A patrol robot's sockets and power button need a firm mounting behind a notch in its plastic rear wall, so that the shell lifts off without them. From the deck's top at the middle of the panel's outer face, the notch is 312 mm wide at the deck and 262 mm at 57 mm up, the wall leans 2° inward, its inner face lies 2 mm outside the panel with squeezed foam between, and hooks on the shell come down behind the panel's top edge from 66 to 57 mm up; the deck has M4 threads 20 mm inward at x = ±55 and ±150. Two sockets with 24 mm bodies and M3 screws at (±12.5, ±15.5) sit at x = ±111, 33 mm up, a 25 mm button sits in the middle, 28 mm up, a plug may be pulled with 100 N, and 120 are made a year for outdoor use.

Pulling plugs and pressing the button load this piece, so it is bolted to the deck and leaves the shell free. I cut it from 1.9 mm mild steel by laser and bend it once: an upright face and a foot 28 mm deep for the four M4 screws. The face leans 2° with the wall, so the foam is squeezed evenly.

It is 332 mm wide and 64.6 mm high. That overlaps the notch by 10 mm at each side of the foot and by 8 mm above, which gives the foam its land. The top edge stops 1.5 mm below the hooks' throats, and the hooks reach 8 mm down behind it.

A 100 N pull at 33 mm gives 3.3 N m at the bend. If 100 mm of its width carries that, the stress is 55 MPa.

The holes are 24.4 mm for the sockets and 25.3 mm for the button. Eight 4.2 mm holes take clinch nuts, so the sockets are screwed on from outside. Powder coat covers the steel.

CAD program (CadQuery, mm):

```python
"""Rear panel, in the robot's place: z = 0 is the floor, y runs forward, into the shell. The deck's top at the middle of the panel's outer face is (0, -309, 306.35)."""

import math
import cadquery as cq

CLEAR = {3: 3.4, 4: 4.5, 5: 5.5, 6: 6.6}
CLINCH = {3: (4.2, 6.3), 4: (5.4, 7.9), 5: (6.4, 8.7)}  # self-clinching nuts: hole, body
FOAM_SET = 2
SHEET_T = 1.9
PLATE_T = 6.35
SIDES = (-1, 1)


def tan(degrees):
    return math.tan(math.radians(degrees))


def corners(a, b, x=0, y=0):
    return [(x + i * a, y + j * b) for i in SIDES for j in SIDES]


DECK_Z = 300
DECK_TOP = DECK_Z + PLATE_T
SHELL_REAR = -314
SHELL_WALL, DRAFT = 3, 2
PANEL_SET, PANEL_HALF, PANEL_TOP, PANEL_FOOT, PANEL_SCREWS = SHELL_WALL + FOAM_SET, 166, 371, 28, (-150, -55, 55, 150)  # it stands PANEL_SET behind the shell's face
PANEL_Y = SHELL_REAR + PANEL_SET / math.cos(math.radians(DRAFT))
PANEL_SCREW_Y = SHELL_REAR + 25
SOCKET_X = 111
SOCKET_Z = 339
SOCKET_HOLE = 24.4
SOCKET_SCREWS = [p for s in SIDES for p in corners(12.5, 15.5, s * SOCKET_X)]
POWER_Z, POWER_HOLE = 334, 25.3


def rear_wall(z, y=SHELL_REAR):
    """The plane on the outside of the shell's rear wall at this height, or on a face parallel to it whose foot is at y."""
    return cq.Workplane(cq.Plane((0, y + (z - DECK_TOP) * tan(DRAFT), z), (1, 0, 0), (0, -1, tan(DRAFT))))


# the bent sheet's section; its top edge is square to the sheet
slope = math.radians(DRAFT)
top_y = PANEL_Y + SHEET_T / 2 / math.cos(slope) + (PANEL_TOP - DECK_TOP) * tan(DRAFT)
dy, dz = SHEET_T / 2 * math.cos(slope), SHEET_T / 2 * math.sin(slope)
foot_top = DECK_TOP + SHEET_T
inner_y = PANEL_Y + SHEET_T / math.cos(slope) + SHEET_T * tan(DRAFT)

panel = (
    cq.Workplane("YZ")
    .polyline([
        (PANEL_Y, DECK_TOP),
        (PANEL_Y + PANEL_FOOT, DECK_TOP),
        (PANEL_Y + PANEL_FOOT, foot_top),
        (inner_y, foot_top),
        (top_y + dy, PANEL_TOP - dz),
        (top_y - dy, PANEL_TOP + dz),
    ])
    .close()
    .extrude(PANEL_HALF, both=True)
)

# the bend has an inner radius of one thickness
panel = panel.edges(cq.selectors.NearestToPointSelector((0, inner_y, foot_top))).fillet(SHEET_T)
panel = panel.edges(cq.selectors.NearestToPointSelector((0, PANEL_Y, DECK_TOP))).fillet(2 * SHEET_T)

panel = (
    panel.copyWorkplane(rear_wall(SOCKET_Z, PANEL_Y))
    .pushPoints([(s * SOCKET_X, 0) for s in SIDES])
    .hole(SOCKET_HOLE, 4)
    .copyWorkplane(rear_wall(SOCKET_Z, PANEL_Y))
    .pushPoints(SOCKET_SCREWS)
    .hole(CLINCH[3][0], 4)
    .copyWorkplane(rear_wall(POWER_Z, PANEL_Y))
    .pushPoints([(0, 0)])
    .hole(POWER_HOLE, 4)
    .copyWorkplane(cq.Workplane("XY", origin=(0, PANEL_SCREW_Y, foot_top)))
    .pushPoints([(x, 0) for x in PANEL_SCREWS])
    .hole(CLEAR[4], 4)
)

result = panel
```
